Design the landing leg for a 15 kg survey drone. Two identical legs, one ahead of the other, each give it a left and a right foot. The datum is the middle of the mounting plane; x is forward and y sideways, in mm.

- The leg bears on three spacers 10 across, over M5 threads at (7, 30), (7, -30) and (-7, 0).
- The pod's flat belly lies 0.3 above the mounting plane.
- The ground is 137.7 below the mounting plane.
- Each foot should stand 150 to 200 from the middle.
- A landing at 2 m/s puts 8.5 J into each foot. The leg must take this without permanent set.
- The force at a foot must stay under 1,000 N, to spare the pod.
- Outdoor use on grass and paving. 200 legs a year.

A leg that stores 8.5 J a foot and springs back is a leaf spring, so I make it in one piece from 6 mm 7075-T6 plate. It is cut by water jet, as a laser leaves fine cracks in the edges of this alloy, with 60 mm to spare at each toe. Then it is rolled, trimmed, drilled and painted. The spare length is needed because the ankle's bend ends only 1 mm from the toe, and rolls leave the end of a blank straight.

The feet turn out to 184 mm and slide apart as the bow flexes. With an estimated stroke of 25 mm, the force is 2 x 8.5 / 0.025 = 680 N. At the outer screws that makes 109 N m with the feet spread. The strip is 44 mm wide there, and 231 mm³ of section remains across the 5.5 mm hole. The stress is 472 MPa, against a typical yield of 503. The margin is narrow and wants a drop test.

Thicker plate is no cure: force grows with thickness to the power 1.5, so 8 mm would give about 1,050 N. I widen the strip instead, and taper it to 28 mm below the knees, where the moment is less.

All bends have a 50 mm inside radius, which keeps the surface strain to 6/106, or 5.7 per cent.

CAD program (CadQuery, mm):

```python
"""Leg bow. A leaf spring: the feet slide apart as it takes up a landing.

Here z = 0 is the ground, and the mounting plane lies at z = 137.7.
"""

import math
import cadquery as cq

CLEAR = {2: 2.4, 3: 3.4, 4: 4.5, 5: 5.5}  # clearance holes by screw size
TALL = 800  # a cut that passes through everything
BELLY_Z = 138
LEG_WIDTH = 28
LEG_THICK = 6
LEG_SCREWS = ((7, 30), (7, -30), (-7, 0))
LEG_KNEE, LEG_SLOPE, LEG_TOE, LEG_BEND_R, TOE_R = 67, 57, 184, 50, 6
LEG_ROOT_WIDTH, LEG_BLEND_R = 44, 40  # a bow widens round its knees to lie under the belly, where a landing bends it most
LEG_TOP = BELLY_Z - 0.3


def tan(degrees):
    return math.tan(math.radians(degrees))


def leg_corners():
    """(y, z) of the bow's underside, from the middle to a toe, without its bends."""
    under = LEG_TOP - LEG_THICK
    return [(0, under), (LEG_KNEE, under), (LEG_KNEE + under / tan(LEG_SLOPE), 0), (LEG_TOE, 0)]


_, knee, ankle, toe = leg_corners()
over, inner, outer = LEG_THICK * tan(LEG_SLOPE / 2), LEG_BEND_R, LEG_BEND_R + LEG_THICK
wide, narrow, chord = LEG_ROOT_WIDTH / 2, LEG_WIDTH / 2, (inner + outer) * math.sin(math.radians(LEG_SLOPE / 2))
knee_chord = cq.Plane(
    origin=(0, knee[0] - inner * tan(LEG_SLOPE / 2), LEG_TOP - LEG_THICK / 2),
    xDir=(1, 0, 0),
    normal=(0, tan(LEG_SLOPE / 2), 1),
)
upper = [(toe[0], LEG_THICK), (ankle[0] + over, LEG_THICK), (knee[0] + over, LEG_TOP)]
right = [knee, ankle, toe, *upper]

bow = (
    cq.Workplane("YZ", origin=(-wide, 0, 0))
    .polyline([*right, *((-y, z) for y, z in right[::-1])])
    .close()
    .extrude(2 * wide)
)
for (y, z), r in ((knee, inner), (upper[2], outer), (ankle, outer), (upper[1], inner)):
    bow = (
        bow.edges("|X")
        .filter(lambda e: math.dist((abs(e.Center().y), e.Center().z), (y, z)) < 0.01)
        .fillet(r)
    )

taper = (
    cq.Sketch()
    .polygon([(wide, 0), (2 * wide, 0), (2 * wide, TALL), (narrow, TALL), (narrow, chord), (wide, 0)])
    .vertices(cq.selectors.NearestToPointSelector((narrow, chord, 0)))
    .fillet(LEG_BLEND_R)
    .reset()
)
waste = cq.Workplane(knee_chord).workplane(offset=-TALL).placeSketch(taper).extrude(2 * TALL)
waste = waste.union(waste.mirror("YZ"))
bow = bow.cut(waste).cut(waste.mirror("XZ"))

bow = bow.edges("|Z").filter(lambda e: abs(e.Center().y) > LEG_TOE - 0.01).fillet(TOE_R)
bow = bow.faces(">Z").workplane(origin=(0, 0, LEG_TOP)).pushPoints(LEG_SCREWS).hole(CLEAR[5])

result = bow
```
